- Hand lever that switches a tractor's holding magnet; 300 a year.
- Turns on a rod, 8 mm across with two flats 6 mm apart, 28 mm above the work plate. An M4 screw and a 14 mm washer hold the lever on the rod's end.
- When the magnet is on, the flats stand 10° off vertical and the lever should lie level. Seen from the lever's side of the chassis, the flats lean to the right at the top and the knob lies to the right.
- Throw: 100°, upwards.
- Stop: a groove in the chassis behind it, 4.6 mm wide and 3.5 mm deep, on an 18 mm radius about the rod. It takes a 4 mm pin.
- Hand end: ball knob, 20 mm, with a 5 mm long M5 stud.
- Torque to switch: about 1.8 N m, by a gloved hand, with 30 N at most.
- Weld shop, outdoors at times.

With 30 N allowed, 1.8 N m needs at least 60 mm. I put the knob at 75 mm, which brings the hand force to 24 N and still works in a glove.

The lever is laser-cut from 5 mm mild steel and zinc plated. Five millimetres match the knob's stud and give the rod's flats a decent bearing. The outline tapers from a 10 mm radius at the rod to 6 mm at the knob. If someone leans on it with 200 N, the section at the stop pin sees roughly 42 MPa.

The bore with its two flats is cut 10° out of line with the lever. So the lever lies level while the magnet stands 10° past its dead centre, and no separate adjustment is needed.

The hole for the stop pin is reamed to 3.99 mm for a press fit, and the knob's thread is tapped, both in one jig after cutting.

CAD program (CadQuery, mm):

```python
"""Magnet lever.

The origin is on the rod's axis, in the outer face. X runs to the knob and Z to the chassis, so Y points down
when the magnet is on. The stop pin stands out of the face at Z = 5.
"""

from math import acos, cos, sin
import cadquery as cq

PIN_PRESS = 0.01

ROD_D = 8
ROD_FLATS = 6
PAST_CENTRE = 10
LEVER_T, LEVER_L, LEVER_ROOT, LEVER_END = 5, 75, 10, 6  # 1.8 N m of switching torque is 24 N at the knob
STOP_R = 18
KNOB_M = 5

taper = acos((LEVER_ROOT - LEVER_END) / LEVER_L)
root_x, root_y = LEVER_ROOT * cos(taper), LEVER_ROOT * sin(taper)
end_x, end_y = LEVER_L + LEVER_END * cos(taper), LEVER_END * sin(taper)

# two flats drive the rod
rod = (
    cq.Workplane("XY")
    .circle(ROD_D / 2 + 0.1)
    .extrude(LEVER_T)
    .intersect(
        cq.Workplane("XY")
        .transformed(rotate=(0, 0, PAST_CENTRE))
        .rect(ROD_FLATS + 0.1, 2 * ROD_D)
        .extrude(LEVER_T)
    )
)

lever = (
    cq.Workplane("XY")
    .moveTo(root_x, root_y)
    .threePointArc((-LEVER_ROOT, 0), (root_x, -root_y))
    .lineTo(end_x, -end_y)
    .threePointArc((LEVER_L + LEVER_END, 0), (end_x, end_y))
    .close()
    .extrude(LEVER_T)
    .cut(rod)
    .faces(">Z")
    .workplane(origin=(0, 0, LEVER_T))
    .pushPoints([(STOP_R, 0)])
    .hole(4 - PIN_PRESS)
    .faces(">Z")
    .workplane(origin=(0, 0, LEVER_T))
    .pushPoints([(LEVER_L, 0)])
    .hole(KNOB_M)
)

result = lever
```
